Needed: 600 wheels a year for the third reduction of a servo. Each drives a pinion on its own axis, which carries it on a spline. Heights are from the wheel's lower face.

The spline is the pinion's own teeth: 13 teeth, module 0.8, 20°, shift +0.4, topped to 11 mm across. It runs 7 mm up from a shoulder at 0. The teeth widen into root fillets below 9.8 mm diameter. The wheel goes on from above and may be bonded.

The driving gear has 12 teeth, module 0.6, 20°, shift +0.4, and covers the full height, on a centre distance of 14.4 mm.

A 13 mm shaft stands 18 mm from the wheel's axis. A gear's top face lies 0.35 mm below the wheel.

The wheel passes on 8.6 N·m at stall and turns at up to 137 rpm in grease.

Outside, the neighbours leave little choice: 48 - 12 = 36 teeth with a shift of -0.4. The tips are 22.32 mm across and pass the 13 mm shaft by 0.34 mm. The face is 7 mm, the full length of the spline.

The socket needs more care. Its bore is 10 mm, so the lugs stay clear of the pinion's root fillets, which end at 9.8 mm, and bear on the true flanks only. The wheel centres on the tooth tops. A gap of 0.03 mm, on the diameter and across each tooth, holds retaining compound and allows for distortion in hardening.

The lugs bear over 0.5 mm of height at a radius of 5.25 mm. If three quarters of them carry, each takes 8,600 / 5.25 / 9.75 = 168 N, or about 50 MPa.

The wheel is broached and hobbed from 16MnCr5, then case-hardened for its teeth and ground flat to seat squarely.

The model, in CadQuery:

```python
"""Third wheel."""

import math
import cadquery as cq

STAGES = [(0.3, 16, 81, 2), (0.3, 13, 83, 3.5), (0.6, 12, 36, 7), (0.8, 13, 32, 10.3)]
PRESSURE_ANGLE, SHIFT = 20, 0.4  # pinions are shifted out and wheels in
THINNING = 0.02  # each tooth is so much thinner, for backlash
PINIONS = [(m, z, SHIFT) for m, z, _, _ in STAGES]
WHEELS = [(m, z, -SHIFT) for m, _, z, _ in STAGES]
FACES = [stage[3] for stage in STAGES]
BOND_GAP = 0.03  # a wheel drives by its form, and retaining compound fills this gap
THIRD_STUB = (10, 11, 4)


def tip_d(gear):
    module, teeth, shift = gear
    return module * (teeth + 2 + 2 * shift)


def half_tooth(gear, radius, wider=0):
    """Half the angle of a tooth at that radius, in degrees."""
    module, teeth, shift = gear
    alpha = math.radians(PRESSURE_ANGLE)
    thickness = module * (math.pi / 2 + 2 * shift * math.tan(alpha)) - THINNING + wider
    roll = math.acos(min(1, module * teeth / 2 * math.cos(alpha) / radius))
    return math.degrees(thickness / (module * teeth) + math.tan(alpha) - alpha - math.tan(roll) + roll)


def polar(radius, angle):
    return radius * math.cos(math.radians(angle)), radius * math.sin(math.radians(angle))


def gear_outline(gear, turn=0):
    """The first tooth points along +x; turn moves it on by that share of a pitch."""
    module, teeth, shift = gear
    pitch, tip = 360 / teeth, tip_d(gear) / 2
    root = tip - 2.25 * module
    foot = max(module * teeth / 2 * math.cos(math.radians(PRESSURE_ANGLE)), root + 0.35 * module)
    radii = [foot + (tip - foot) * k / 4 for k in range(5)]
    outline = cq.Workplane("XY").moveTo(*polar(foot, turn * pitch - half_tooth(gear, foot)))
    for k in range(teeth):
        middle = (k + turn) * pitch
        rising = [polar(r, middle - half_tooth(gear, r)) for r in radii]
        falling = [polar(r, middle + half_tooth(gear, r)) for r in reversed(radii)]
        outline = (
            outline.spline(rising[1:], includeCurrent=True)
            .threePointArc(polar(tip, middle), falling[0])
            .spline(falling[1:], includeCurrent=True)
            .threePointArc(polar(root, middle + pitch / 2), polar(foot, middle + pitch - half_tooth(gear, foot)))
        )
    return outline.close()


def spline_socket(pinion, stub):
    """Corners of the broached hole that fits a pinion's topped teeth: it centres on their tops, and drives by their flanks."""
    inner, outer, facets = stub[0] / 2, (stub[1] + BOND_GAP) / 2, stub[2]
    radii = [inner + (outer - inner) * k / facets for k in range(facets + 1)]
    rising = [(r, -half_tooth(pinion, r, BOND_GAP)) for r in radii]
    top = [(outer, half_tooth(pinion, outer, BOND_GAP) * (2 * k / facets - 1)) for k in range(1, facets)]
    groove = [*rising, *top, *[(r, -angle) for r, angle in reversed(rising)]]
    return [polar(r, angle + k * 360 / pinion[1]) for k in range(pinion[1]) for r, angle in groove]


socket = cq.Workplane("XY").polyline(spline_socket(PINIONS[3], THIRD_STUB)).close().extrude(FACES[2])
wheel = gear_outline(WHEELS[2], 0.5).extrude(FACES[2]).cut(socket)

result = wheel
```
